- Carries a 750 W servo under a lift's foot plate and slides with it to tension a toothed belt.
- Datum: motor axis, at the underside of the foot plate.
- Servo stands on top: 70 mm pilot, 3 mm high; four M6 on a 63.6 mm square.
- The servo, 80 mm square, rises through an opening in the foot plate: 114 mm along the belt, 48 mm of it from the datum toward the other pulley, and 86 mm across.
- Foot plate above: four slots for M10 screws, on 90 mm along the belt and 124 mm across, with ±6 mm of travel. The screws can only be turned from above.
- The pulley's hub begins 12 mm below the datum.
- Surrounding opening: 154 mm along the belt, 168 mm across.
- Belt pull up to 300 N plus pretension, about 31 mm below the datum.
- One per lift, 300 lifts a year.

With 12 mm between foot plate and pulley, the plate can be 8 mm thick and still clear the hub by 4 mm. Nuts underneath would be out of reach, so all eight screw holes are tapped in the plate itself. In S235 that gives the M10 screws 8 mm of thread.

The belt's 300 N on a 31 mm lever is only 9 Nm, and pretension perhaps doubles it. Stiffness and thread length decide the thickness, not strength.

The outline is 130 x 156 mm with 8 mm corners. With 12 mm of travel it needs 142 mm along the belt, inside the 154 mm opening. A laser cuts the outline and the 70.4 mm hole, which takes the servo's pilot with little play. Tapping is the only other work of note.

The model, in CadQuery:

```python
"""Motor plate. Hangs under the foot plate. z = 0 is its underside; the brief's datum is its top face, at z = 8. x runs along the belt."""

import cadquery as cq

L, W, T = 130, 156, 8
MOTOR_PLATE_SCREWS = (90, 124)
MOTOR_SCREWS = (63.6, 63.6)

# threads are plain, at the major diameter
result = (
    cq.Workplane("XY")
    .box(L, W, T, centered=(True, True, False))
    .edges("|Z")
    .fillet(8)
    .faces(">Z")
    .workplane(origin=(0, 0, T))
    .hole(70.4)
    .rarray(*MOTOR_SCREWS, 2, 2)
    .hole(6)
    .faces(">Z")
    .workplane(origin=(0, 0, T))
    .rarray(*MOTOR_PLATE_SCREWS, 2, 2)
    .hole(10)
)
```
